Each of the two closing straps on a pelvic socket runs through a wire loop and back on itself, and this part ties the loop to the socket. The loop's bar is 3 mm thick and straight for 46 mm. Centred 23 mm from the bar stands a 6 mm screw post, whose barrel rises 2 mm out of the wall; an M4 screw in it holds a 21 mm washer over the part. A hand pull of about 100 N on the strap becomes 200 N at the loop. The part lies on a curved plastic wall and must let the loop tilt, in sweat and rain. 200 a year.

A metal bracket would need a hinge for the loop and would stand off the curved wall. A folded strip of coated fabric does both jobs: it wraps the bar and lies down on the wall.

The strip is 1.5 mm thick and 48 mm wide, so it bears on the whole straight length of the bar. It is cut by laser and folded hot, with an inner radius of 1.5 mm to match the wire. Past the bar the upper layer dips straight down onto the lower one, so the washer clamps two flat layers.

Both layers have a 6.2 mm hole for the post. The barrel fills the lower hole, but reaches only 0.5 mm into the upper one. Each layer pulls with 100 N, so without the washer's grip the lower hole would bear 100 / (1.5 × 6) = 11 MPa and the upper one 100 / (0.5 × 6) = 33 MPa, too much to count on at the edge of a fabric. The upper layer therefore needs the grip. With a friction of 0.2 on one face, 100 N takes 500 N of clamping force, which the M4 screw gives at about 0.2 × 500 × 0.004 = 0.4 Nm. Thread locker keeps the screw from turning, but the fabric and the plastic wall creep under the load, and the grip fades. So the post must change: with a barrel 0.8 mm longer, 1.3 mm of it stands in the upper layer, which then bears 100 / (1.3 × 6) = 13 MPa without any grip. The barrel still ends 0.2 mm short of the washer, which can clamp the layers as before. The tab runs 20 mm past the post, so the hole can't tear out at the end, and its far corners are rounded to 14 mm so that they don't lift.

The model, in OpenSCAD:

```openscad
// Loop tab. The loop's bar lies on the z axis, and y points at the wall, so the upper layer is the one at the lower y.

$fn = 96;

STRAP_W = 48;
STRAP_T = 1.5;
STRAP_GAP = 3;
TAB_LENGTH = 43;
TAB_SCREW_AT = 23;
TAB_CORNER = 14;
TAB_CLOSE = 30;
POST_D = 6;
LAYER = (STRAP_GAP + STRAP_T) / 2;
LAYER_PLAY = 0.02;

// Points of an arc about a centre, both ends included.
function arc(centre, r, from, to) =
    let (n = ceil(abs(to - from) / 360 * $fn))
    [for (i = [0:n]) let (a = from + (to - from) * i / n) centre + r * [cos(a), sin(a)]];

// Edge view: flat on the socket, round the loop's bar, and down onto itself.
module tab_strip() {
    half = STRAP_T / 2;
    r = 2 * LAYER;
    slope = (LAYER * (1 + cos(TAB_CLOSE)) - r * (1 - cos(TAB_CLOSE)) - STRAP_T - LAYER_PLAY) / sin(TAB_CLOSE);
    upper = LAYER - STRAP_T - LAYER_PLAY;
    bar = [0, 0];
    bend = [(LAYER + r) * sin(TAB_CLOSE) + slope * cos(TAB_CLOSE), upper - r];

    polygon(concat(
        [[TAB_LENGTH, LAYER + half]],
        arc(bar, LAYER + half, 90, 270 + TAB_CLOSE),
        arc(bend, r - half, 90 + TAB_CLOSE, 90),
        [[TAB_LENGTH, upper - half], [TAB_LENGTH, upper + half]],
        arc(bend, r + half, 90, 90 + TAB_CLOSE),
        arc(bar, LAYER - half, 270 + TAB_CLOSE, 90),
        [[TAB_LENGTH, LAYER - half]]
    ));
}

// Plan in x and z, with the two corners at the free end rounded.
module tab_plan() {
    hull() {
        translate([-TAB_LENGTH, -STRAP_W / 2])
            square([TAB_LENGTH, STRAP_W]);
        for (side = [-1, 1])
            translate([TAB_LENGTH - TAB_CORNER, side * (STRAP_W / 2 - TAB_CORNER)])
                circle(r = TAB_CORNER);
    }
}

difference() {
    intersection() {
        linear_extrude(height = STRAP_W, center = true)
            tab_strip();
        rotate([90, 0, 0])
            linear_extrude(height = 2 * TAB_LENGTH, center = true)
                tab_plan();
    }
    // screw hole through both layers
    translate([TAB_SCREW_AT, LAYER + STRAP_T / 2 - 3 * STRAP_T, 0])
        rotate([-90, 0, 0])
            cylinder(d = POST_D + 0.2, h = 4 * STRAP_T);
}
```
